To lock a disposable tip, an O-ring on the probe's stem is forced out into a groove in the tip. Design the end piece of the sleeve that forces it. There are ten in a machine, so 5,000 a year.

Heights are from the lower end of the stop disc on which the ring lies:
- disc's upper face: z 4; ring 3 x 1 mm, 70 Shore A
- stem through the middle: 3 mm
- tip: bore 5.1 mm up to its rim at z 8; groove 5.5 mm across, centred at z 4.3
- sleeve tube: 7 mm outside, 0.4 mm wall, lower end at z 10.5 when released; your piece is welded into it

The sleeve moves down 0.7 mm and must then be 0.2 mm above the disc. It pushes with 25 N. Aqueous samples and cleaning agents may reach it.

A ring pressed flat from above would spread unevenly; a cone steers it outward. The nose therefore ends in a 45° cone, from a 3.3 mm lip to 5 mm. Released, the lip stands at z 4.9, and 0.7 mm of travel brings it to 4.2.

It is turned from 304 stainless, which resists the samples and welds to the tube. Cone and reamed bore are cut in one set-up, so that the ring is wedged equally all round. The bore is 3.1 mm, 0.05 mm clear of the stem on each side.

The 5 mm body enters the tip's 5.1 mm bore. Above it a 7 mm flange seats the tube; locked, its underside is at z 8.8, still 0.8 mm above the tip's rim. A 6.16 mm spigot centres the tube for welding. Through the body, 25 N on 12 mm² is only 2 MPa.

The part in FreeCAD (millimetres):

```python
"""Squeeze nose."""

import FreeCAD as App
import Part
from FreeCAD import Vector

DISC_H = 4
RING_ROOM = 0.9
NOSE_LIP = 3.3
NOSE_FLANGE = 10.5
STEM = 3
COUPLER_D = 5
SQUEEZE_TUBE = (7, 0.4)


def turned(profile):
    """Revolves a profile of (diameter, z) about z."""
    points = [Vector(d / 2, 0, z) for d, z in profile]
    face = Part.Face(Part.makePolygon(points + points[:1]))
    return face.revolve(Vector(0, 0, 0), Vector(0, 0, 1), 360)


low, spigot = DISC_H + RING_ROOM, SQUEEZE_TUBE[0] - 2 * SQUEEZE_TUBE[1] - 0.04
nose = turned([(STEM + 0.1, low), (NOSE_LIP, low), (COUPLER_D, low + (COUPLER_D - NOSE_LIP) / 2), (COUPLER_D, NOSE_FLANGE - 1), (SQUEEZE_TUBE[0], NOSE_FLANGE - 1),
               (SQUEEZE_TUBE[0], NOSE_FLANGE), (spigot, NOSE_FLANGE), (spigot, NOSE_FLANGE + 1.3), (spigot - 0.4, NOSE_FLANGE + 1.5), (STEM + 0.1, NOSE_FLANGE + 1.5)])

result = nose
Part.show(result)
```
